Each folding arm of a 33 kg drone is rooted in a straight member that carries its lift into the frame and leads two 6 mm cables and one of 3.5 mm outward. All positions are radii from the aircraft's centre: two clamps, 9.5 mm thick with a round bore of 41.3 mm, hold it at 96 and 160 mm; the fold joint's shoulder meets its end at 242 mm, with a 32 mm long spigot turned to suit and a 4 mm dowel from above at 226 mm; an M4 stud enters from above at 128 mm and stops it turning. The 6 mm cables come up through the deck at 57 mm and must bend into it; the thin one comes from above the deck. A pair of rotors at 637 mm lifts with up to 137 N, and the outer part is exposed to rain. We need 240 a year.

A round clamp and cables down the middle both ask for a tube. Standard 1 5/8 inch 6061 tube, 41.275 mm outside, fits the bore as drawn, so it only needs sawing to length, two drilled holes, one rounded edge, deburring and paint. The paint goes on the outer 70 mm of the outside alone: the clamps' play of a few hundredths of a millimetre leaves no room for it, and the epoxy needs bare metal in the bore.

Bending is worst at the outer face of the outer clamp: 137 N × 0.472 m = 65 N·m. A 1.6 mm wall has a section modulus of 1,904 mm³, so the stress is 34 MPa, far below what 6061-T6 bears.

The tube is 156 mm long. Its inner end is at 86 mm, 5 mm past the inner clamp, which leaves the 6 mm cables 29 mm from the middle of their hole to turn in. A sharp sawn edge there can cut the cables' insulation, so the inside edge of that end is rounded by 0.5 mm. Both holes are on top, where lift puts the wall in compression. The dowel's hole is 4.2 mm, and the joint's epoxy fills the play.

The part in FreeCAD (millimetres):

```python
"""Arm stub. Along x from its inner end."""

import FreeCAD as App
import Part
from FreeCAD import Vector

FOLD_R = 268
STUB_D, STUB_WALL, STUB_START = 41.275, 1.6, 86  # 1 5/8 inch tube
LID_POST_R = 128
FORK_BACK = -26
DOWEL_IN = 16
DOWEL_HOLE = 4.2  # in the tubes: the epoxy fills the play
STUB_EDGE_R = 0.5  # inside the inner end, where the cables bend in


def rod(d, z0, z1, at=App.Placement()):
    """A cylinder along z, at that place."""
    cylinder = Part.makeCylinder(d / 2, z1 - z0, Vector(0, 0, z0))
    return cylinder.transformed(at.toMatrix())


def drill(shape, places, d, depth, above=1):
    """Holes that go in at those places, against their z."""
    return shape.cut([rod(d, -depth, above, place) for place in places])


STUB_L = FOLD_R + FORK_BACK - STUB_START
ALONG_X = App.Placement(Vector(0, 0, 0), App.Rotation(Vector(0, 1, 0), 90))


def pin_place(x, d):
    """Where a dowel enters a tube of that diameter from above."""
    return App.Placement(Vector(x, 0, d / 2), App.Rotation())


def stub_holes():
    """Places and diameter: for the fork's dowel and for the lid post's stud."""
    return [([pin_place(STUB_L - DOWEL_IN, STUB_D)], DOWEL_HOLE), ([pin_place(LID_POST_R - STUB_START, STUB_D)], 4.3)]


stub = rod(STUB_D, 0, STUB_L, ALONG_X)
stub = stub.cut(rod(STUB_D - 2 * STUB_WALL, 0, STUB_L, ALONG_X))
inner_edge = [
    e
    for e in stub.Edges
    if isinstance(e.Curve, Part.Circle)
    and e.Curve.Radius < (STUB_D - STUB_WALL) / 2
    and abs(e.Curve.Center.x) < 0.01
]
stub = stub.makeFillet(STUB_EDGE_R, inner_edge)
for places, d in stub_holes():
    stub = drill(stub, places, d, 5)

result = stub
Part.show(result)
```
